A current transformer's upper core half lies loose in a hinged jaw, so that its lapped faces can land flat on the fixed half, and this part presses it down. With z 0 on the core's flat top, 18 mm across the conductor and 13 mm along it, the jaw's ceiling is at 3.3 mm when shut, where about 6 N is wanted, and at 3.8 mm when open, where the 14 g core must still be held down in any position. Inside, the jaw measures 26.7 mm across the conductor, and tongues of its liner leave 13.8 mm along it; the set is used indoors at -20 to 55 °C, and 150,000 of these are needed a year.

Only 3.3 mm of height is free, too little for a useful coil spring, but there is width. So the spring is a shallow V with a 4 mm flat in the middle: the flat rests on the core and two legs rise at 16° to the ceiling. Pushing at the middle loads both pole faces alike.

It is stamped from 0.2 mm stainless spring steel, 13 mm wide, which passes between the tongues with 0.4 mm a side. Tip to tip it spans about 26.2 mm, inside the jaw's 26.7 mm.

With EI = 190,000 × 13 × 0.2³ / 12 = 1650 N·mm², each leg yields (11³/3 + 2 × 11²) / 1650 = 0.42 mm/N. At 3 N a leg that is about 1.2 mm, so the extra 0.5 mm of height in the open jaw still leaves more than half the force. The stress is highest across the 1.5 mm pilot hole: 3 × 11 / (11.5 × 0.2² / 6) = 430 MPa, which hard-rolled 301 bears. The bends have 2 mm radii. The shape is given as it sits in the shut jaw.

The model, in OpenSCAD:

```openscad
// Leaf spring.

$fn = 96;

JAW_TOP = 50;
JAW_WALL = 1.2;
CORE_D = 13;
CORE_TOP = 45.5;
LEAF_T = 0.2;
LEAF_W = CORE_D;
LEAF_FLAT = 4;
LEAF_R = 2;
LEAF_ANGLE = 16;
LEAF_PILOT = 1.5;

BEND_STEPS = 8;
eps = 0.1;

// Length of the leaf spring's straight legs, which end under the jaw's top.
function leaf_leg() =
    (JAW_TOP - JAW_WALL - CORE_TOP - LEAF_T - LEAF_R * (1 - cos(LEAF_ANGLE))) / sin(LEAF_ANGLE);

// Point on the bend at radius r, a degrees up from the flat.
function bend(r, a) =
    [LEAF_FLAT / 2 + r * sin(a), LEAF_R + LEAF_T - r * cos(a)];

module half_profile() {
    leg = leaf_leg() * [cos(LEAF_ANGLE), sin(LEAF_ANGLE)];
    outer = [for (i = [0 : BEND_STEPS]) bend(LEAF_R + LEAF_T, LEAF_ANGLE * i / BEND_STEPS)];
    inner = [for (i = [BEND_STEPS : -1 : 0]) bend(LEAF_R, LEAF_ANGLE * i / BEND_STEPS)];
    polygon(concat(
        [[0, 0]],
        outer,
        [outer[BEND_STEPS] + leg, inner[0] + leg],
        inner,
        [[0, LEAF_T]]
    ));
}

module leaf() {
    difference() {
        rotate([90, 0, 0])
            linear_extrude(LEAF_W, center = true)
                union() {
                    half_profile();
                    mirror([1, 0]) half_profile();
                }
        translate([0, 0, -eps])
            cylinder(d = LEAF_PILOT, h = LEAF_T + 2 * eps);
    }
}

leaf();
```
